Two cable bundles twist by up to 160° each way inside a fixed steel sleeve at the base of a robot. Where they leave the sleeve, at top and bottom, its edge would cut them. One design of guard must serve both mouths.

- Sleeve bore 86 mm.
- Bundles 32 mm each, 66 mm wide together.
- At the top, a turning floor has a 106 mm hole round the sleeve and lies 3 mm below the sleeve's end. The guard should cover this gap without touching the floor.
- At the bottom, the sleeve ends in a flange with four M6 socket heads, 10 mm across, on a 140 mm circle.
- Load: cable rubbing only.
- No screws in the path of the cables.
- 600 a year, two per robot.

Rubbing is the only load, so a light ring turned from 6061-T6 tube is enough. It is painted.

A neck 12 mm long enters the sleeve and is glued there, which keeps screws away from the cables. It is 85.76 mm across, leaving 0.12 mm all round for glue. The bore is 76 mm, so the pair of bundles has 5 mm of room on each side.

The collar has to suit both ends. At the top it must cover a 106 mm hole. At the bottom the screw heads begin at 140 − 10 = 130 mm. A diameter of 124 mm overlaps the hole by 9 mm all round and clears the heads by 3 mm. It is 6 mm thick, and its outside corners have a 1.5 mm bevel. In the bore that is not enough: each bevel would leave two corners of 135°, and the twisting cables would chafe on them. So the bore's ends are rounded, with a radius of 5 mm at the collar and 3 mm at the neck's end, where the 4.88 mm wall less its outside bevel leaves 3.38 mm.

CAD program (CadQuery, mm):

```python
"""Cable guard."""

import cadquery as cq

GLUE_GAP = 0.12
SLEEVE_BORE = 86
GUARD_D, GUARD_H, GUARD_BORE, GUARD_NECK = 124, 6, 76, 12
GUARD_MOUTH_R, GUARD_END_R = 5, 3  # the bore's ends at collar and neck, where the cables rub
GUARD_EDGE = 1.5

neck = (
    cq.Workplane("XY")
    .circle(SLEEVE_BORE / 2 - GLUE_GAP)
    .extrude(-GUARD_NECK)
    .faces("<Z")
    .edges()
    .chamfer(GUARD_EDGE)
)

guard = (
    cq.Workplane("XY")
    .circle(GUARD_D / 2)
    .extrude(GUARD_H)
    .edges("%CIRCLE")
    .chamfer(GUARD_EDGE)
    .union(neck)
    .faces(">Z")
    .workplane(origin=(0, 0, GUARD_H))
    .hole(GUARD_BORE)
)

# the bore's edge is the smaller circle on each end face
for end, radius in (("<Z", GUARD_END_R), (">Z", GUARD_MOUTH_R)):
    guard = guard.faces(end).edges(cq.selectors.RadiusNthSelector(0)).fillet(radius)

result = guard
```
